An auxiliary contact block clips on the front of each contactor in a starter; this is its case. Zero is the contactor's centre on its front cover; x right, y up, z out.

- Four upward hooks at x ±12, 4.4 mm wide, undersides at z 1.8 and fronts at z 3.5, hold walls at y −12.5 to −11.2 and 11.2 to 12.5. The block slides 4.5 mm down on to them.
- A tooth at x 4.4, 3.2 mm wide and 1.9 high, has its locking face at y −24. Release is by hand.
- Slider: 4 mm thick, x −16.3 to 3.2, with an arm to x 7.6 in front of its spring, stroke 5.5 mm. Its 4 mm spring stands at x 5.6, z 16.
- Four terminals, 6.6 mm wide, at x −13.2 and −4.4: feet at z 16, clamping plates at z 28, M3 screws at y ±9, 0.5 N m. Wires enter from above and below.
- A cover snaps on at z 38.5, by eight tabs 6.8 mm wide at x ±4.4 and ±13.2, y ±18 to ±19. They reach back to z 34.8, and each has a slot 4 mm wide from z 36 to 37.3.
- A 6 mm driver must pass at x 21.7, y ±19.5.

Volume: 60,000 a year.

The case is injection moulded in flame-retardant, glass-filled nylon, which insulates the terminals and is stiff enough for their screws.

Its lower walls are 1.3 mm thick, with a window for each hook. The strip behind a window is 1.7 mm deep, so it slides under the hook with 0.1 mm of play.

The lock is a lever moulded on the lower wall, 6.4 mm wide and 1.3 thick. With its draft, it has to lift 0.6 mm over the tooth. The case narrows to 25 mm at its foot, which gives the lever 11.5 mm from root to tooth and a strain of 1.5 x 1.3 x 0.6 / 11.5² = 0.9 %. From the full 38 mm body it would have 5 mm, and 5 % would break it.

Terminals stand in pockets 7.3 mm wide with 1.5 mm walls between. Ribs under the clamping plates take the screwdriver's push. A slot through the floor passes the slider. The case is 35.8 mm wide, so the driver clears it by 0.8 mm.

CAD program (CadQuery, mm):

```python
"""Block case. It slides down on to the front cover's four hooks, until its lever drops over the tooth. Lifting the lever frees it.
Here z counts from the contactor's mounting panel, so the front cover's face is at z 97."""

from math import radians, tan
import cadquery as cq

DRAFT = 0.5
LATCH_PLAY = 0.2
COVER_TOP = 97
MOUTH_W = 7.3
SLIDER_Y = 2
BLOCK_X = 17.9
BLOCK_Y = 19
BAY_Y = 15.3
NECK_Y = 12.5
BLOCK_TOP = 135.5
BLOCK_PITCH, BLOCK_SCREW_Y, BAY_W, FLAG_X, SLOPE_Z = 8.8, 9, 7, -8.8, (108, 116)
BLOCK_POLES = [FLAG_X - BLOCK_PITCH / 2, FLAG_X + BLOCK_PITCH / 2]
TAB_Z, TAB_SLOT_Z = 131.8, (133, 134.3)
BLOCK_FLOOR = 113
BLOCK_SEAT = 125
BLOCK_SPRING_X = 5.6
NECK_WALL = 1.3
LUG_X, LUG_W, LUG_Z = 12, 4.4, (98.8, 100.5)
LEVER_X, LEVER_END, LEVER_Z, TOOTH_Y = BLOCK_PITCH / 2, -27, (98.2, 99.5), -24
ENDS = (1, -1)
BAYS = [BLOCK_PITCH * (i - 1.5) for i in range(4)]


def lean(length):
    return length * tan(radians(DRAFT))


def block(x0, x1, y0, y1, start, end, xs=(0,), ends=(1,)):
    """Drafted blocks at each x and end, that have their full size at start, and narrow towards end."""
    centres = [(x + (x0 + x1) / 2, side * (y0 + y1) / 2) for x in xs for side in ends]
    return (
        cq.Workplane("XY", origin=(0, 0, start))
        .pushPoints(centres)
        .rect(abs(x1 - x0), abs(y1 - y0))
        .extrude(end - start, taper=DRAFT)
    )


room, (under, over) = BAY_Y - 1.15, LEVER_Z
spread = lean(BLOCK_TOP - COVER_TOP)
slope = [(BLOCK_Y, SLOPE_Z[1]), (NECK_Y + lean(11), SLOPE_Z[0]), (NECK_Y, COVER_TOP), (BLOCK_Y + 1, COVER_TOP), (BLOCK_Y + 1, SLOPE_Z[1])]

# body, with open bays that widen towards the contactor
case = block(-BLOCK_X, BLOCK_X, -BLOCK_Y, BLOCK_Y, BLOCK_TOP, COVER_TOP)
case = case.cut(block(-BAY_W / 2 - spread, BAY_W / 2 + spread, BAY_Y - spread, BLOCK_Y + 2, COVER_TOP, BLOCK_TOP + 1, BAYS, ENDS))
wedge = cq.Workplane("YZ").polyline(slope).close().extrude(20, both=True)
case = case.cut(wedge).cut(wedge.mirror("XZ"))

case = case.cut(block(-16.4, 16.4, -NECK_Y + NECK_WALL, NECK_Y - NECK_WALL, COVER_TOP, BLOCK_FLOOR - 1.5))
case = case.cut(block(-MOUTH_W / 2, MOUTH_W / 2, -room, room, BLOCK_TOP, BLOCK_FLOOR, BAYS))

case = case.union(block(-BAY_W / 2 - 0.3, BAY_W / 2 + 0.3, BAY_Y - 0.5, BLOCK_Y - 1.05, BLOCK_TOP, TAB_Z, BAYS, ENDS))
case = case.cut(block(-MOUTH_W / 2, MOUTH_W / 2, room - 1, BAY_Y + 0.3, BLOCK_TOP, BLOCK_SEAT, BAYS, ENDS))  # wire mouth
for x in BAYS:
    tab = (
        cq.Workplane("YZ", origin=(x, 0, 0))
        .polyline([(17.5, TAB_SLOT_Z[0] + 0.1), (18.4, TAB_SLOT_Z[0] + 0.1), (17.9, TAB_SLOT_Z[1] - 0.1), (17.5, TAB_SLOT_Z[1] - 0.1)])
        .close()
        .extrude(1.8, both=True)
    )
    case = case.union(tab).union(tab.mirror("XZ"))

# ribs under the terminals
for side in (-1, 1):
    for y in (BLOCK_SCREW_Y - 2.7, BLOCK_SCREW_Y + 1.7):
        case = case.union(block(side * 2.1, side * 4, y, y + 1.2, BLOCK_FLOOR, BLOCK_SEAT, BLOCK_POLES, ENDS))

case = case.cut(block(BLOCK_POLES[0] - 3.5, 3.6, -SLIDER_Y - 0.4, SLIDER_Y + 0.4, BLOCK_TOP, BLOCK_FLOOR - 1.5))
post = cq.Solid.makeCone(3.1 / 2, 3.1 / 2 - lean(1.5), 1.5, cq.Vector(BLOCK_SPRING_X, 0, BLOCK_FLOOR))
case = case.union(cq.Workplane(obj=post))

lugs = (
    cq.Workplane("XY", origin=(0, 0, LUG_Z[0] - 0.1))
    .rarray(2 * LUG_X, 2 * NECK_Y - NECK_WALL, 2, 2)
    .rect(LUG_W + 0.4, NECK_WALL + 2)
    .extrude(LUG_Z[1] + LATCH_PLAY - LUG_Z[0] + 0.1)
)
case = case.cut(lugs)

lever = (
    cq.Workplane("XZ", origin=(LEVER_X, -NECK_Y + 0.5, (under + over) / 2))
    .rect(6.4, over - under)
    .extrude(-LEVER_END - NECK_Y + 0.5, taper=DRAFT)
)
case = case.union(lever)
case = case.cut(block(-1.9, 1.9, TOOTH_Y - LATCH_PLAY, TOOTH_Y + 2.8, under, over, [LEVER_X]))

result = case
```
